Design the piston for a 15 mm air cylinder at up to 7 bar, proof 10.5, moving at 500 mm/s with one filling of grease. The datum is its front face, toward the rod; distances run rearward.

The rod has an M4 end that reaches 6.5 mm in, and a 5.85 mm hub around it that needs centring over the first 1 mm. A ring magnet, 12 x 6 x 3, is bonded to the front face. Stock parts to carry: a double-acting seal 15 x 10 x 2, a split guide ring 15 x 11.9 x 2.5, and at the rear a rubber buffer 12 across, 1.5 thick, with a 5.3 mm hole.

Retracted, the cylinder cover's flat face lies at 12.5, with a central recess 8.2 across and 1.5 deep. The buffer must stop 1 mm short of it. An air opening in the wall begins at 10 and no seal may cross it. No air may leak through. We make 1,500 yearly.

The cover at 12.5, less 1 mm of gap and 1.5 of buffer, leaves 10 mm of piston. It is turned from 6061-T6, which is light and does not shield the magnet, and anodised.

The body is 14.5 mm across, 0.25 mm clear of the bore all round. The guide ring has 0.03 mm a side, so it touches first and keeps metal off metal. Its groove is at the rear, and the seal's is nearer the front, well away from the air opening. Both grooves are 2.5 wide.

The M4 thread is blind, so no air can creep along it. It runs to 7.6 deep and engages the rod over 5.5 mm. A 6 mm recess, 1 deep, centres the hub.

The buffer needs no glue: it stretches over a 7.5 mm knob and sits on a 6 mm neck behind it. The knob stands 0.8 mm out of the rubber, so it normally stops 0.2 mm short of the cover's face. Should the buffer ever strike the cover, the knob enters the recess, with 0.7 mm left for the rubber to give.

Thread, recess, outside and grooves are cut in one chucking, so they run true.

The model, in CadQuery:

```python
"""Piston. From its rear face; the spigot carries the rear buffer, and the blind thread lets no air by."""

import cadquery as cq

LEAD = 0.3  # lead-in chamfer
M3, M4, M5 = 3, 4, 5
PITCH = {M3: 0.5, M4: 0.7, M5: 0.8}
ROD = 6
BUFFER_T = 1.5
PISTON_D, PISTON_L = 14.5, 10
KNOB_D, KNOB_T = 7.5, 0.8  # the rear buffer is buttoned over it
PISTON_SPIGOT = BUFFER_T + KNOB_T
PISTON_PILOT, PISTON_THREAD, PISTON_DRILLED = 1, 7.6, 8.7
PISTON_SEAL_D = 10
PISTON_GROOVE_W = 2.5
RING_GROOVE_D = 11.9
RING_AT, PISTON_SEAL_AT = 3.25, 7.25  # from the piston's rear face
MAGNET_HOLE = 6


def core(d):
    """Tap drill of a coarse thread."""
    return d - PITCH[d]


def groove(r, root, at, width):
    """Corners of a square groove in a half section that runs toward +z."""
    return [(r, at - width / 2), (root, at - width / 2), (root, at + width / 2), (r, at + width / 2)]


r, knob = PISTON_D / 2, KNOB_D / 2
piston = (
    cq.Workplane("XZ")
    .polyline([(0, -PISTON_SPIGOT), (knob - LEAD, -PISTON_SPIGOT), (knob, LEAD - PISTON_SPIGOT),
               (knob, -BUFFER_T), (ROD / 2, -BUFFER_T), (ROD / 2, 0),
               (r - LEAD, 0), (r, LEAD), *groove(r, RING_GROOVE_D / 2, RING_AT, PISTON_GROOVE_W),
               *groove(r, PISTON_SEAL_D / 2, PISTON_SEAL_AT, PISTON_GROOVE_W),
               (r, PISTON_L - LEAD), (r - LEAD, PISTON_L), (0, PISTON_L)])
    .close()
    .revolve(360, (0, 0, 0), (0, 1, 0))
    .faces(">Z").workplane()
    .cboreHole(core(M4), M4, PISTON_THREAD, PISTON_DRILLED)
    .faces(">Z").workplane()
    .cskHole(MAGNET_HOLE, MAGNET_HOLE + 2 * LEAD, 90, PISTON_PILOT)
)

result = piston
```
